One motor drives a pipetting head's eight air pistons, and each must displace at least 330 µL in 26.5 mm, at most 0.1 µL per 0.00635 mm step, and deliver 300 µL within 2%. Measured from the upper face of a 1.5 mm keeper strip, in whose 2.8 mm slot the piston hangs with 0.4 mm sideways float, a 4.8 mm carrier pocket reaches 2.65 mm up, its top 1.15 mm filled by a soft ring pressing down with 6 N; at carrier zero, a fixed O-ring, 3.8 x 1.5 mm in a 6.5 mm gland, and its back-up ring, 4.1 mm inside, lie 61 to 63.3 mm down, and the barrel is at least 4.35 mm wide to 108 mm. The carrier moves 2 mm up and 40 mm down against 1 N drag, always sealed; sample vapour and ethanol may reach the piston, and 12,000 are needed yearly.

A diameter of 4 mm meets both volume limits: 12.57 µL/mm gives 333 µL in 26.5 mm and 0.08 µL a step. It also leaves 1.25 mm in the gland for the 1.5 mm cord, a squeeze of 17%.

One motor can't correct channels singly, and 0.02 mm on the diameter already changes the volume by 1%. So I turn the pistons from 316 stainless, which bears vapour and ethanol, then grind and polish them.

The piston reaches 67 mm below the keeper's face. Raised by 2 mm, its full diameter still extends 0.5 mm past the back-up ring; lowered by 40 mm, it stops 1 mm short of the 108 mm limit. A 20° lead alone would bring the front to 3.1 mm, enough for a centred piston to enter the O-ring's 3.5 mm opening without cutting it. But on one that hangs 0.4 mm to the side, a sharp front edge would land 0.2 mm outside the opening and could nick the ring. So I round that edge to a 0.3 mm radius, which leaves a flat 2.7 mm across: even 0.4 mm to the side, the ring meets the round.

The 2 mm neck and the 4 mm head each have 0.4 mm of play a side, so the piston can centre itself on its barrel.

The model, in OpenSCAD:

```openscad
// Piston. Z runs up from its front end, 67 mm below the keeper's upper face; names in _X are heights above the barrel's lower end.

$fn = 96;

IDLE = 32;
ROD_X = 16;
ROD_L = 85;
CARRIER_X = ROD_X + ROD_L + IDLE;
PISTON_D = 4;
PISTON_X = 66;
PISTON_LEAD = 1.2;
LEAD_ANGLE = 20;
FRONT_R = 0.3;  // a piston that hangs to the side meets the O-ring with this round
NECK_D = 2;
NECK_W = 2;
HEAD_H = 1.5;
HEAD_CHAMFER = 0.2;
PISTON_L = CARRIER_X + HEAD_H - PISTON_X;

head = PISTON_L - HEAD_H;
flat_d = PISTON_D - 2 * lean(PISTON_LEAD, LEAD_ANGLE) - 2 * lean(FRONT_R, (90 - LEAD_ANGLE) / 2);  // what the round leaves of the front

function lean(height, angle) = height * tan(angle);

// A solid of revolution about Z from [diameter, height] corners.
module turned(profile) {
    rotate_extrude()
        polygon([for (p = profile) [p[0] / 2, p[1]]]);
}

turned([
    [0, 0],
    for (a = [0 : 10 : 90 - LEAD_ANGLE]) [flat_d + 2 * FRONT_R * sin(a), FRONT_R * (1 - cos(a))],
    [PISTON_D, PISTON_LEAD],
    [PISTON_D, head - NECK_W],
    [NECK_D, head - NECK_W],
    [NECK_D, head],
    [PISTON_D, head],
    [PISTON_D, PISTON_L - HEAD_CHAMFER],
    [PISTON_D - 2 * HEAD_CHAMFER, PISTON_L],
    [0, PISTON_L]
]);
```
